A greenhouse robot rolls on two front castors when it leaves its rails, and this cross member carries them. It lies against the underside of two lengthwise frame tubes, each 40 mm wide and centred 147 mm from the robot's middle. Each castor hangs on a 40 mm square post, centred 345 mm from the middle, whose top is 40 mm below that underside; its wheel trails 20 mm from the post's axis and swivels all round. A sloping fender covers the ends: measured from the tubes' underside, its lower face is 3 mm above at 325 mm from the middle and 6 mm below at 360 mm, where the backing plate under it ends. One castor can push up with 1,100 N when somebody stands on the fender. The air is humid; 50 are needed a year.

The member is a cantilever on each side. From the frame tube's outer face to the castor's axis is 345 − 167 = 178 mm, and the wheel can trail 20 mm further out, so the bending moment is 1,100 × 198 = 218 N m. A 40 × 40 × 3 mm steel box tube sees about 47 MPa, far below the 235 MPa yield, and its height fills the space between frame and post exactly.

The ends need care. The tube must reach 365 mm below to support the whole post, but a square end would run 6 mm into the fender. A 45 degree bevel solves both: the top ends at 325 mm and the bottom at 365 mm. Sawing does it all, with two angled cuts and no holes. The steel welds to its neighbours and is coated with them.

The part in build123d (millimetres):

```python
"""Outrigger. x runs across the robot from its middle; z = 0 is half way up the member, so the frame tubes' underside is at z = 20."""

from build123d import *

SUB = Mode.SUBTRACT
SIDES = (-1, 1)
TUBE = 40
TUBE_WALL = 3
TUBE_R = 6
CASTOR_Y = 345


def box_tube(length, wall=TUBE_WALL):
    with BuildSketch(Plane.YZ) as section:
        RectangleRounded(TUBE, TUBE, TUBE_R)
        RectangleRounded(TUBE - 2 * wall, TUBE - 2 * wall, TUBE_R - wall, mode=SUB)
    extrude(section.sketch, length / 2, both=True)


with BuildPart() as tube:
    box_tube(2 * CASTOR_Y + TUBE)
    for s in SIDES:  # bevelled to pass under the fenders
        split(bisect_by=Plane((s * CASTOR_Y, 0, 0), z_dir=(-s, 0, -1)))

result = tube.part
```
